The moving half of an elbow, and the top edge of a folding truss cell. Datum: middle of the pin; the cell runs forward.
- Pin: steel dowel, 3 x 20 mm, which staff must be able to remove. On it turns a lug 8 mm wide and 9 mm high. Travel is 0 to 60° up, with a stop at each end.
- Struts start 22 mm to each side; their 13 mm beads butt 7 mm forward, one of them over a 1 mm ring. Frame edges run from the same two corners to a third, 38 mm below midway, and their beads butt 12 mm from the corners. A muscle swelling to 9 mm joins strut and edge at each corner.
- A 3 mm muscle lifts the elbow. Its two strands arrive from behind, 6.5 mm off centre, rising at 44°, and pull 15 N each, falling to nothing at 20 % shortening. About 40 mm of each lies behind the pin. At 60° they must still give 0.079 N m after 30 % friction.
- Folding the cell must not change that muscle's length.
- Keep within 80 mm forward. Five a year.

The lifting muscle sets the length of this piece. Grooves over the cheeks hold the strands 7.2 mm from the pin, so 60° takes up 7.5 mm. I turn the muscle back in a horn 56 mm ahead, which makes each strand about 108 mm long. It then shortens by 7 % and keeps well over half its pull, for about 0.1 N m.

Horn, fork and both corners are one piece, so the folding cell can't pull on the muscle. The horn's neck is 6 mm wide and 11 mm deep at its root, where 30 N puts about 2 MPa on it. A 5 mm tunnel in its head keeps a slack muscle from slipping off.

The pocket is 8.6 mm wide; its sill and roof are the stops. The fork's top runs on forward to back the roof.

I print it in PLA, horn upward, without support. One cheek is reamed to 2.97 mm for a press fit, the other drilled to 3.1 mm. The pin enters through one corner, and a 2 mm hole in the other lets a punch drive it out. Both ways cross the muscle in the corners. Under pressure it fills its 9 mm passages and the punch would pierce it, so staff must first prop the cell, then vent both muscles and press the limp one, then 5 mm thick, aside.

CAD program (FreeCAD, mm):

```python
"""Hinge fork. The top edge of the outer cell's root frame, in one piece with its two corners and the horn. Its grooved cheeks are the elbow muscle's pulley; sill and roof of its pocket stop the lug."""

import math
import FreeCAD as App
import Part
from FreeCAD import Vector

BEAD_D = 13
BORE = 9
RIM = 0.4  # chamfer at the ends of a bead, and on other small edges
FRAME_BEAD = 20
NODE = 14  # thickness, and width of each port face
NODE_REACH = 12  # from the corner to the port face of a frame edge
NODE_NOSE = 8.5  # from the corner to the outer flat
NOSE_BEVEL = (7, 3)  # the small facet beside the strut: where it leaves that face, and its length
NODE_EDGE = 0.6  # chamfer along its flanks
CHAMBER_D = 9.6  # where the bores meet
SADDLE_R = 6.5  # the passages bend on this radius, so that the muscle lies on round saddles
ROOT_BEVEL = (4.4, 9)  # the bevel of the root frame's corners: where it leaves the back face, and its length
SIDE = FRAME_BEAD + 2 * NODE_REACH
HEIGHT = SIDE * math.sin(math.radians(60))
LUG_W = 8
LUG_H = 9
HINGE_PLAY = 0.3
ROOF_EDGE = 1.7  # the pocket's roof starts so far ahead of the pin, with a blunt edge that prints as a bridge
PIN = (3, 20)  # dowel pin ISO 2338
PIN_HOLE = 3.1  # drilled: the pin passes the fork's far cheek, and the lug runs on it
PIN_SEAT = 2.97  # reamed: a dry press fit in the near cheek
SEAT_OVER = 0.5  # the seat runs on so far past the pin
DRILL_POINT = 0.6  # the length of a drill's point, in radii
ACCESS_D = 4  # the pin goes in through the fork's far corner
KNOCK_OUT_D = 2  # and a punch through the near corner drives it out again
STRAND_Y = 6.5  # the elbow muscle's two strands, under the leaf and over the fork
PULLEY_GROOVE = (0.8, 1.7)  # depth and radius of the fork's grooves
HORN_AT = 56  # from the pin to the middle of the bight. The horn lies between the upper struts, and ends short of the folded arm's finger tips
HORN_W = 6  # its neck, between the strands
HORN_H = 8
HORN_RIDGE = ((3, 7), (2, 6))  # the neck's top runs back onto the fork's roof and props it: its crest and its foot
HORN_FLARE = (11, 4)  # its head widens from so far behind the bight's middle to so far
HORN_NOSE = 14
BIGHT_R = 9
TUNNEL_D = 5  # the muscle swells to 4.5 mm in it
IN_BEAD = BORE - 0.2
ELBOW_MUSCLE = 3
LEAD_IN = 0.3
ELBOW_MOST = 60  # the lug meets the fork's roof here, and its sill when the cells are in line
O, X, Y, Z = Vector(0, 0, 0), Vector(1, 0, 0), Vector(0, 1, 0), Vector(0, 0, 1)
CORNER = {"A": Vector(0, -SIDE / 2, 0), "B": Vector(0, SIDE / 2, 0)}
MIDDLE = Vector(0, 0, -HEIGHT / 3)


def polar(radius, degrees):
    return radius * math.cos(math.radians(degrees)), radius * math.sin(math.radians(degrees))


def polygon(points):
    return Part.Face(Part.makePolygon([*points, points[0]]))


def disc(r, centre, normal):
    return Part.Face(Part.Wire(Part.makeCircle(r, centre, normal)))


def slab(points, reach):
    """A profile of (x, z) points, extruded to both sides of the XZ plane."""
    return polygon([Vector(x, -reach, z) for x, z in points]).extrude(Y * (2 * reach))


def mouths(part):
    """The edges where holes open in flat faces."""
    return [edge for face in part.Faces if isinstance(face.Surface, Part.Plane)
            for wire in face.Wires if not wire.isSame(face.OuterWire) for edge in wire.Edges]


def lying_bore(start, way, up, length, r=BORE / 2):
    """Flat-topped, so that it prints without support"""
    flat = r * math.tan(math.radians(22.5))
    right, left = Vector(*polar(r, 45), 0), Vector(*polar(r, 135), 0)
    roof = Part.makePolygon([right, Vector(flat, r, 0), Vector(-flat, r, 0), left])
    arc = Part.Arc(left, Vector(0, -r, 0), right).toShape()
    bore = Part.Face(Part.Wire(roof.Edges + [arc])).extrude(Z * length)
    bore.Placement = App.Placement(start, App.Rotation(up.cross(way), up, way, "ZXY"))
    return bore


def nose_bevel(start, length, side):
    """What a facet from the strut's face (side 1) or the back face (-1) to the outer flat takes off."""
    run = NODE_NOSE - start
    return slab([(start - run, side * (NODE / 2 + length)),
                 (NODE_NOSE + run, side * (NODE / 2 - 2 * length)),
                 (NODE_NOSE + run, side * (NODE / 2 + length))], NODE)


def node():
    """A corner of a cell: x points outward and z along the strut; the frame's edges leave at 60 degrees to each other."""
    half, way = NODE / 2, Vector(*polar(1, 150), 0)
    shoulder = Vector(*polar(NODE_REACH, 150), 0) + Vector(*polar(half, 60), 0)
    nose = (NODE - NODE_NOSE) * math.tan(math.radians(30))
    rim_x, rim_y = polar(2 * RIM, 60)
    back = -NODE_REACH / math.cos(math.radians(30)) + rim_x
    wedge = [(NODE_NOSE, nose), (shoulder.x, shoulder.y), (back, rim_y), (back, -rim_y), (shoulder.x, -shoulder.y), (NODE_NOSE, -nose)]
    part = polygon([Vector(x, y, -half) for x, y in wedge]).extrude(Z * NODE)
    flanks = [e for e in part.Edges
              if abs(e.CenterOfMass.z) > half - 0.01 and shoulder.x < e.CenterOfMass.x < NODE_NOSE - RIM]
    part = part.makeChamfer(NODE_EDGE, flanks)
    part = part.cut(nose_bevel(*ROOT_BEVEL, -1)).cut(nose_bevel(*NOSE_BEVEL, 1))
    part = part.cut(Part.makeSphere(CHAMBER_D / 2))
    part = part.cut(Part.makeCylinder(BORE / 2, NODE))
    part = part.cut(lying_bore(O, way, Z, NODE))
    part = part.makeChamfer(LEAD_IN, mouths(part))
    # saddle
    start = Z * SADDLE_R
    saddle = disc(IN_BEAD / 2, start, Z).revolve(start + way * SADDLE_R, way.cross(Z), 90)
    return part.cut(saddle)


ON_BEAD = (BEAD_D + ELBOW_MUSCLE) / 2  # the elbow muscle's radius round the leaf
LEVER = ON_BEAD - PULLEY_GROOVE[0]  # and round the fork
STRAND_FALL = math.degrees(math.asin(LEVER / HORN_AT))
STRAND_RUN = math.sqrt(HORN_AT**2 - LEVER**2)  # from the fork's groove to the bight
HORN = App.Placement(Vector(HORN_AT, 0, 0), App.Rotation(Y, STRAND_FALL))  # the middle of the bight, in the plane of both strands
BRIDGE_TOP = (BEAD_D / 2 - NODE / 2 * math.sin(math.radians(STRAND_FALL))) / math.cos(math.radians(STRAND_FALL))  # the fork's top runs on from its crest along the strands, and so backs the roof that stops the lug


def horn():
    """It stands on the fork, so the elbow muscle keeps its length when the cell folds. The muscle turns back in a tunnel through its head, and can't slip off when it is slack"""
    (start, full), face, radius = HORN_FLARE, FRAME_BEAD / 2, BIGHT_R + (TUNNEL_D - ELBOW_MUSCLE) / 2
    low = -HORN_H / 2
    nose = math.sqrt(HORN_NOSE**2 - face**2)
    outline = [(nose, face), (-full, face), (-start, HORN_W / 2), (-start, -HORN_W / 2), (-full, -face), (nose, -face)]
    flare = Part.makePolygon([Vector(x, y, low) for x, y in outline])
    arc = Part.Arc(Vector(nose, -face, low), Vector(HORN_NOSE, 0, low), Vector(nose, face, low)).toShape()
    head = Part.Face(Part.Wire(flare.Edges + [arc])).extrude(Z * HORN_H)
    head = head.cut(disc(TUNNEL_D / 2, Vector(0, -radius, 0), X).revolve(O, Z, 180))
    for y in (radius, -radius):
        head = head.cut(Part.makeCylinder(TUNNEL_D / 2, start, Vector(0, y, 0), Vector(-1, 0, 0)))
    head = head.transformed(HORN.toMatrix())

    top, bottom = (HORN.multVec(Vector(-start, 0, side * HORN_H / 2)) for side in (1, -1))
    neck = slab([*HORN_RIDGE, (BEAD_D / 2 - RIM, HORN_H / 2), (BEAD_D / 2 - RIM, -HORN_H / 2), (bottom.x, bottom.z), (top.x, top.z)], HORN_W / 2)
    return head.fuse(neck).removeSplitter()


half, side, lug, face = BEAD_D / 2, NODE / 2, LUG_H / 2, FRAME_BEAD / 2
depth, radius = PULLEY_GROOVE

# cheeks, sill and bridge; the backs of the cheeks slope down to the sill
outline = [polar(half, 135), (-side, half * math.sqrt(2) - side), (-side, -side), (side, -side), (side, BRIDGE_TOP), polar(half, 90 - STRAND_FALL)]
points = [Vector(x, -face, z) for x, z in outline]
crest_x, crest_z = polar(half, 110)
crest = Part.Arc(points[-1], Vector(crest_x, -face, crest_z), points[0]).toShape()
part = Part.Face(Part.Wire(Part.makePolygon(points).Edges + [crest])).extrude(Y * (2 * face))

# pocket
reach = LUG_W / 2 + HINGE_PLAY
part = part.cut(lying_bore(Y * -reach, Y, X, 2 * reach, lug + HINGE_PLAY))
for angle in (0, ELBOW_MOST / 2, ELBOW_MOST):
    swing = Part.makeBox(NODE, 2 * reach, LUG_H, Vector(-NODE, -reach, -lug))
    swing.rotate(O, Y, angle)
    part = part.cut(swing)
part = part.cut(Part.makeBox(ROOF_EDGE, 2 * reach, side, Vector(0, -reach, 0)))
part = part.removeSplitter()

for s in (-1, 1):
    strand = disc(radius, Vector(0, s * STRAND_Y, half - depth + radius), X)
    # the grooves come up the slope and run on over the crest
    foot = strand.copy()
    foot.rotate(O, Y, -45)
    part = part.cut(foot.extrude(App.Rotation(Y, -45).multVec(X * -side)))
    part = part.cut(foot.revolve(O, Y, 45 + STRAND_FALL))
    # and across the bridge toward the horn's head
    on_fork = HORN.multVec(Vector(-STRAND_RUN, s * STRAND_Y, 0))
    at_horn = HORN.multVec(Vector(-HORN_FLARE[1], s * BIGHT_R, 0))
    strand.rotate(O, Y, STRAND_FALL)
    part = part.cut(strand.extrude((at_horn - on_fork).normalize() * side))

part = part.fuse(horn()).removeSplitter()
corner = node()
for k, shape in (("A", corner), ("B", corner.mirror(O, Y))):
    outward = (CORNER[k] - MIDDLE).normalize()
    place = App.Placement(CORNER[k], App.Rotation(outward, X.cross(outward), X, "ZXY"))
    part = part.fuse(shape.transformed(place.toMatrix()))
part = part.removeSplitter()

# the pin's way right through: access, far cheek, seat with its shoulder, knock-out hole
way_r, far_r, seat_r, out_r, end, cheek = ACCESS_D / 2, PIN_HOLE / 2, PIN_SEAT / 2, KNOCK_OUT_D / 2, PIN[1] / 2, -LUG_W / 2 - HINGE_PLAY
pin_way = [(0, -SIDE), (out_r, -SIDE), (out_r, -end - SEAT_OVER - DRILL_POINT * (seat_r - out_r)), (seat_r, -end - SEAT_OVER), (seat_r, cheek - LEAD_IN), (seat_r + LEAD_IN, cheek), (far_r, cheek),
           (far_r, end), (way_r, end + way_r - far_r), (way_r, SIDE), (0, SIDE)]
part = part.cut(polygon([Vector(x, y, 0) for x, y in pin_way]).revolve(O, Y, 360))

result = part
Part.show(result)
```
